- Job: carry one end of a breaker's main shaft in a steel frame plate 5 mm thick.
- Datum: the plate's middle plane, on the shaft's axis; inward is toward the lever on the shaft.
- Shaft: 25 mm, ground.
- Bearing: drawn-cup needle bearing, 32 mm outside, 20 mm long, pressed in from outside the frame.
- The lever's hub, 34 mm across, runs against this part's inner face, which lies 12 mm inward, and locates the shaft endways.
- Radial load: up to 17 kN, in shocks, 10,000 times. The plate should not be bent by it.
- The two bearings of a shaft must line up once the frame is built.
- Quantity: 2,000 a year.

A thin plate takes 17 kN well in its own plane and badly as a bending load, so the bearing sits centred on the plate. Were it flush with the plate's outer face instead, its middle would lie 7.5 mm off, and each shock would twist the plate with 128 N m.

The boss is turned from bar. A 40 mm spigot passes through the plate and stands 7.5 mm out on the far side. Inside, a 44 mm shoulder rests on the plate and is welded all round. The weld is why the steel is S355 and not a leaded free-cutting grade. The spigot bears on the plate with 17,000 / (40 x 5) = 85 MPa.

The seat for the bearing is 20 mm deep and ends at a lip 2 mm thick with a 27 mm hole, 1 mm clear of the shaft all round. The lip stops the bearing, and its outer face takes the hub's thrust. Welding distorts the bore, so it is finished afterwards.

CAD program (build123d, mm):

```python
"""Main boss. Its shoulder is welded to the plate all round, with a fillet of 4; it is bored afterwards.
Its outer end lies on z = 0, and z points inward: the plate's middle plane is at z = 10."""

from build123d import *

PRESS = 0.05
DOWEL_FIT = 0.02  # holes for hard dowels and drawn cups are so much under
EDGE = 0.5
PLATE_T = 5
MAIN_BEARING, MAIN_BEARING_W, MAIN_BOSS_L = (32, 40, 44), 20, 22  # full complement HN2520, centred on its plate: 17 kN of 59 kN static
MAIN_PROUD = (MAIN_BEARING_W - PLATE_T) / 2
SHAFT_D = 25
CUT = Mode.SUBTRACT


def rounds(*steps, at=(0, 0), mode=Mode.ADD):
    """Diameters along z: (d, from, to)."""
    for d, z0, z1 in steps:
        with Locations((Vector(at).X, Vector(at).Y, (z0 + z1) / 2)):
            Cylinder(d / 2, abs(z1 - z0), mode=mode)


def lead_in(part, size, ends=(0, -1)):
    """Chamfers the outer rim at the ends of a turned piece."""
    levels = part.edges().filter_by(GeomType.CIRCLE).group_by(Axis.Z)
    chamfer([levels[k].sort_by(SortBy.RADIUS)[-1] for k in ends], size)


def rims(part, *circles):
    """The round edges (d, z) of a turned piece."""
    return [e for e in part.edges().filter_by(GeomType.CIRCLE) for d, z in circles if abs(2 * e.radius - d) < 0.15 and (e.arc_center - Vector(0, 0, z)).length < 0.01]


shaft_d = SHAFT_D
sizes = MAIN_BEARING
width = MAIN_BEARING_W
length = MAIN_BOSS_L
proud = MAIN_PROUD

bore, seat, flange = sizes
with BuildPart() as boss:
    rounds((seat + PRESS, 0, proud + PLATE_T), (flange, proud + PLATE_T, length))
    lead_in(boss, EDGE)
    rounds((bore - DOWEL_FIT, 0, width), (shaft_d + 2, 0, length), mode=CUT)
    chamfer(rims(boss, (bore, 0), (shaft_d + 2, length)), EDGE)

result = boss.part
```
